- For service, two bars lock the folding frame of a loader. This part is their fixed point on the rear frame.
- It is welded into the corner of a bulkhead and a side rail. Datum: that corner; u forward from the bulkhead, v inward from the rail. The rail ends at u 85.
- Pin: 60 mm, upright, at u 75, v 72.5.
- One bar lies on top and one below. At their other end they hold a 50.8 mm plate at the same level. The bar ends are rounded to 65 mm.
- Load: 620 kN roughly along u, either way, if someone steers against the lock.
- The front frame swings past 170 mm ahead of the bulkhead at the pin.
- 60 a year; outdoors-like wet and dirt.

The bars must lie level, so the lug has the same 50.8 mm thickness as the plate at their other end. The pin is then loaded in double shear. S355 plate, flame cut, welds straight to bulkhead and rail.

The eye is a 62 mm hole in a 65 mm radius, which matches the bars and leaves 34 mm of steel round the hole. At 620 kN the two sides see 620,000 / (2 x 34 x 50.8) = 179 MPa, about half of yield. The 2 mm of play lets one person drop the pin in by hand.

The plate runs 85 mm along the rail and widens to 172 mm along the bulkhead, because the load pulls mostly square to the bulkhead and that weld carries it. The nose ends 140 mm ahead of the bulkhead, clear of the swinging frame. No machining is needed on a lock that is pinned by hand.

Both welded edges have flame-cut bevels, 15 mm deep at 45 degrees from above and below, because square edges would leave room only for fillet welds, and these would foul the bars. The bar ends lie 10 mm from the bulkhead and 7.5 mm from the rail, less up to 2 mm of play, but at 240 MPa fillets along the bulkhead need a throat of 620,000 / (2 x 172 x 240) = 7.5 mm, so legs of 10.6 mm. The bevels are filled with butt welds, and these are ground flush with the lug's faces, since they reach under the bar ends. The bulkhead weld sees 620,000 / (2 x 15 x 172) = 120 MPa.

CAD program (FreeCAD, mm):

```python
"""Lock lug. x is forward and y to the left from the axis on which the frame folds; the corner of bulkhead and rail lies at (-275, -502), with u along x and v along y. The underside is at z = 0."""

import math
import FreeCAD as App
import Part
from FreeCAD import Vector

UP = Vector(0, 0, 1)
T51 = 50.8
RAIL_IN = 502
NOSE = -190
BULKHEAD_X = -275
LOCK_L = 500
LOCK_R = 65
LOCK_HOLE = 62
WELD_BEVEL = 15  # for butt welds, ground flush so that the bars lie level
LOCK_PINS = [(290, -330), (290, LOCK_L - 330)]
LOCK_EYE = (-200, LOCK_PINS[0][1] - math.sqrt(LOCK_L ** 2 - (LOCK_PINS[0][0] + 200) ** 2))


def belt(*circles):
    """The outline stretched anticlockwise round circles (x, y, r) and corners (x, y)."""
    centres, radii = [Vector(c[0], c[1], 0) for c in circles], [c[2] if len(c) > 2 else 0 for c in circles]
    angles = []
    for k in range(len(circles)):
        step = centres[k] - centres[k - 1]
        angles.append(math.atan2(step.y, step.x) - math.acos((radii[k - 1] - radii[k]) / step.Length))
    on = lambda k, a: centres[k] + Vector(math.cos(a), math.sin(a), 0) * radii[k]
    edges = []
    for k, (a, b) in enumerate(zip(angles, angles[1:] + angles[:1])):
        edges.append(Part.LineSegment(on(k - 1, a), on(k, a)).toShape())
        if radii[k]:
            edges.append(Part.Arc(on(k, a), on(k, a + (b - a) % math.tau / 2), on(k, b)).toShape())
    return Part.Face(Part.Wire(edges))


thickness = T51
shape = belt((BULKHEAD_X, -RAIL_IN), (NOSE, -RAIL_IN), (*LOCK_EYE, LOCK_R), (BULKHEAD_X, LOCK_PINS[0][1]))

part = shape.extrude(UP * thickness)
part = part.cut(Part.makeCylinder(LOCK_HOLE / 2, thickness, Vector(*LOCK_EYE, 0)))


def is_weld_edge(edge):
    c = edge.CenterOfMass
    level = min(abs(c.z), abs(c.z - thickness)) < 1e-4
    return level and (abs(c.x - BULKHEAD_X) < 1e-4 or abs(c.y + RAIL_IN) < 1e-4)


part = part.makeChamfer(WELD_BEVEL, [e for e in part.Edges if is_weld_edge(e)])  # the edges at rail and bulkhead, above and below

result = part
Part.show(result)
```
